In a sheet loader's lift, this part passes the push of a ball nut, up to 9.5 kN upward in normal work, into a bracket behind the carriage. Taking the screw axis as datum, the nut has a 63 mm body that goes up through the part and an 18 mm thick flange, 93 mm across, that bears from below with eight M8 x 35 screws on a 78 mm circle, at 15 and 45 degrees to either side of the line to the carriage; the bracket's upright plate begins 181 mm away, and two 8 mm webs stand on top, their outer faces 41 mm off the centreline. It travels in a 100 mm wide channel. If the drive overruns the bottom of the stroke by 7 mm, the part lands on a 36 mm rubber buffer 67 mm from the axis toward the carriage and, 8 mm lower, on two M12 stop screws, 30 mm to either side of the buffer's middle; the nut can then pull down with up to 23 kN. If the drive overruns the top, the bracket's roof meets like stops, and the nut can push up just as hard. 120 are needed a year.

In normal work the nut pushes up against the underside, so the load passes from face to face and the screws only hold the nut in place. The 23 kN upward at the top stops passes the same way. If the drive runs on with the part on its stops, the screws take the nut's downward pull: 23 kN over eight is 2.9 kN each, far below the 17 kN or so to which an M8 of class 8.8 is tightened. What matters is a flat face square to the bore. The plate is laser cut from 20 mm S235, with the bore 3 mm undersize, and welded into the bracket; then the underside is milled until the plate is 18 mm thick, as drawn, and the bore is taken out to 63 mm in the same set-up, which removes the welding distortion.

With the nut's 18 mm flange, an M8 x 35 screw has 17 mm left for the thread, and the 18 mm plate takes all of it.

The plate is 90 mm wide, which leaves 5 mm to each side of the channel and 4 mm outside the webs for a weld. It ends 50 mm behind the axis, just past the nut's flange, with 6 mm corner radii. The solid part toward the carriage gives the buffer and the stop screws a flat place to land.

CAD program (CadQuery, mm):

```python
"""Nut seat."""

from math import cos, radians, sin
import cadquery as cq

BOTH = (-1, 1)
SCREW_X = 25
RAIL_X = -119
BLOCK_H = 55
SEAT_T = 18
SEAT_W = 90
SEAT_END = 50
LIFT_NUT_D = 63
LIFT_NUT_PCD = 78
LIFT_NUT_BOLTS = [(i * LIFT_NUT_PCD / 2 * cos(radians(a)), LIFT_NUT_PCD / 2 * sin(radians(a))) for i in BOTH for a in (-45, -15, 15, 45)]
BRACKET_T = 18
CARRIAGE_BACK = RAIL_X - BLOCK_H

BRACKET_X = CARRIAGE_BACK + BRACKET_T

piece = (
    cq.Workplane("XY", origin=(BRACKET_X - SCREW_X, 0, 0))
    .box(SEAT_END - (BRACKET_X - SCREW_X), SEAT_W, SEAT_T, centered=(False, True, False))
    .edges("|Z and >X")
    .fillet(6)
    .faces(">Z")
    .workplane(origin=(0, 0, 0))
    .hole(LIFT_NUT_D)
    .pushPoints(LIFT_NUT_BOLTS)
    .hole(8)
)

result = piece
```
